Small wheels press the lower run of a rubber track to the floor between its end wheels, so that the robot rides over thresholds on the track and not on its fender. Six go into each robot, 300,000 a year.

Take the wheel's own axis as datum. It is a fixed steel pin of 3 mm, held at both ends in walls 27 mm apart. The track's inner face lies 7.5 mm below the axis. The wheel runs there on a smooth lane 10.5 mm wide, midway between the walls, with a row of rubber teeth 1.8 mm high on each side. The neighbouring axes are 17 mm away, or 24 mm to an end wheel of 14.2 mm radius. The track moves at up to 0.16 m/s. On a sharp edge one wheel may carry the whole robot, 6 N. Dust and hair get in, and nobody will oil it.

A dry bearing on a steel pin suggests acetal, and 300,000 a year suggests a mould that parts in the wheel's middle.

The rim is 15 mm across and 10 mm wide, so it fits the lane with 0.25 mm to each row of teeth and leaves 2 mm to the next wheel. A web of 1.6 mm joins it to a slim hub of about 6 mm, which passes well above the teeth. The hub is 26.5 mm long and locates the wheel between the walls, so no washers or clips are needed.

The bore is 3.2 mm in the middle and opens slightly to both ends, because two core pins meet there and need draft. A wider mouth leads the pin in during assembly. At 0.16 m/s the wheel turns at about 200 rpm, which is slow for acetal under 6 N.

The part in CadQuery (millimetres):

```python
"""Road wheel."""

import cadquery as cq

PIN_D = 3
SEAT_RIB_X = 13.5
LANE_W = 10
ROAD_R = 7.5


def turned(rows):
    """A solid of revolution from rows of radius and height."""
    points = [(rows[0][1], 0), *[(h, r) for r, h in rows], (rows[-1][1], 0)]
    return cq.Workplane("XY").polyline(points).close().revolve(360, (0, 0, 0), (1, 0, 0))


def pin_bore(end):
    """A wheel's running bore on its pin, narrowest in the middle, with a lead-in at each end."""
    bore = PIN_D / 2 + 0.1
    return turned([(bore + 0.6, -end - 0.1), (bore + 0.13, 0.4 - end), (bore, 0), (bore + 0.13, end - 0.4), (bore + 0.6, end + 0.1)])


end, half, hub = SEAT_RIB_X - 0.25, LANE_W / 2, PIN_D / 2 + 1.5
side = [(hub - 0.2, end), (hub, 0.8), (ROAD_R - 1.7, 0.8), (ROAD_R - 1.6, half), (ROAD_R - 0.45, half), (ROAD_R - 0.05, half - 0.4)]
wheel = turned([*[(r, -x) for r, x in side], (ROAD_R, 0), *reversed(side)]).cut(pin_bore(end))

result = wheel
```
